- Closes a spring drum from below, and holds the spring wound when the drum is taken off its actuator.
- Datum: the plate's underside z = 0, shaft axis; 0° points to the middle of the spring shoe.
- Drum bore: 47.2 mm.
- Shoe: a steel arc from −25° to +25°, radii 19.5 to 22.5 mm, standing from z = 0. It is to be fixed to the plate for good and carries the spring's outer end.
- Arbor: a hub of radius 4.6 with two opposite dogs, 4 mm wide, reaching radius 7, with 1.3 mm radii at their roots. In use they swing from 45° to 135° and from 225° to 315°. They must be caught 3.5° beyond either end.
- Above z = 1.0 the arbor is 14 mm across; it must not drop through.
- Support ribs end at z = −0.1.
- Catching load: 2.45 N·m, shared by both dogs.
- 5,000 a year.

Only 1.0 mm lies between the datum and the arbor's body, so this is a flat plate, 0.8 mm thick. One compound die cuts the window and the outline together, which keeps the catching angle true to the shoe. Strip of S355's strength, HC340LA, is chosen because it welds readily to the shoe; zinc plating follows.

The window has radius 7.4 and clears the dogs by 0.4 mm. Two teeth reach in to radius 5.1, leaving 0.5 mm round the hub. Their flanks are set parallel to the dogs' sides at the moment of contact, so each dog lands flat.

Contact lies at about 6 mm radius: 2,450 / (2 × 6) = 204 N on each tooth. The same teeth reach under the 14 mm body and keep the arbor from dropping out.

The outside is 46.8 mm, a slide fit in the drum. A notch down to radius 19.5 seats the shoe, with round reliefs in its corners so that the shoe's edges seat fully.

The model, in CadQuery:

```python
"""Keeper plate. The shoe is welded into its notch. The arbor's dogs swing clear in its window, and rest on its teeth when the drum is off its actuator"""

import math
import cadquery as cq

TRAVEL = 90
DRUM_BORE_R = 23.6
STRIP_T = 1.1
SHOE_ANGLE = 50
SHOE_T = 3.0
KEEPER_T = 0.8
KEEPER_PLAY = 0.2
NOTCH_RELIEF = 0.6
CATCH_ANGLE, WINDOW_R, TOOTH_R, TOOTH_CORNER = 3.5, 7.4, 5.1, 0.4  # the dogs meet its teeth so far past the stroke
DOG_W = 4.0


def sin(degrees):
    return math.sin(math.radians(degrees))


def cos(degrees):
    return math.cos(math.radians(degrees))


def polar(radius, angle):
    return (radius * cos(angle), radius * sin(angle))


SIDES = (-1, 1)
SHOE_R = DRUM_BORE_R - STRIP_T - SHOE_T / 2

flank, seat_r = 90 - TRAVEL / 2 - CATCH_ANGLE, SHOE_R - SHOE_T / 2
keeper_r = DRUM_BORE_R - KEEPER_PLAY


def tooth_angle(radius):
    """Half the angle that a tooth spans at a radius. Its flanks pass the axis at half a dog's width."""
    return flank - math.degrees(math.asin(DOG_W / 2 / radius))


tip, root = tooth_angle(TOOTH_R), tooth_angle(WINDOW_R)
window = (
    cq.Workplane("XY")
    .moveTo(*polar(TOOTH_R, -tip))
    .threePointArc((TOOTH_R, 0), polar(TOOTH_R, tip))
    .lineTo(*polar(WINDOW_R, root))
    .threePointArc((0, WINDOW_R), polar(WINDOW_R, 180 - root))
    .lineTo(*polar(TOOTH_R, 180 - tip))
    .threePointArc((-TOOTH_R, 0), polar(TOOTH_R, 180 + tip))
    .lineTo(*polar(WINDOW_R, 180 + root))
    .threePointArc((0, -WINDOW_R), polar(WINDOW_R, -root))
    .close()
    .extrude(KEEPER_T)
    .edges("|Z")
    .fillet(TOOTH_CORNER)
)

reliefs = (
    cq.Workplane("XY")
    .pushPoints([polar(seat_r, side * SHOE_ANGLE / 2) for side in SIDES])
    .circle(NOTCH_RELIEF)
    .extrude(KEEPER_T)
)

keeper = (
    cq.Workplane("XY")
    .moveTo(*polar(keeper_r, SHOE_ANGLE / 2))
    .threePointArc((-keeper_r, 0), polar(keeper_r, -SHOE_ANGLE / 2))
    .lineTo(*polar(seat_r, -SHOE_ANGLE / 2))
    .threePointArc((seat_r, 0), polar(seat_r, SHOE_ANGLE / 2))
    .close()
    .extrude(KEEPER_T)
    .cut(reliefs)
    .edges("|Z")
    .fillet(TOOTH_CORNER)
    .cut(window)
)

result = keeper
```
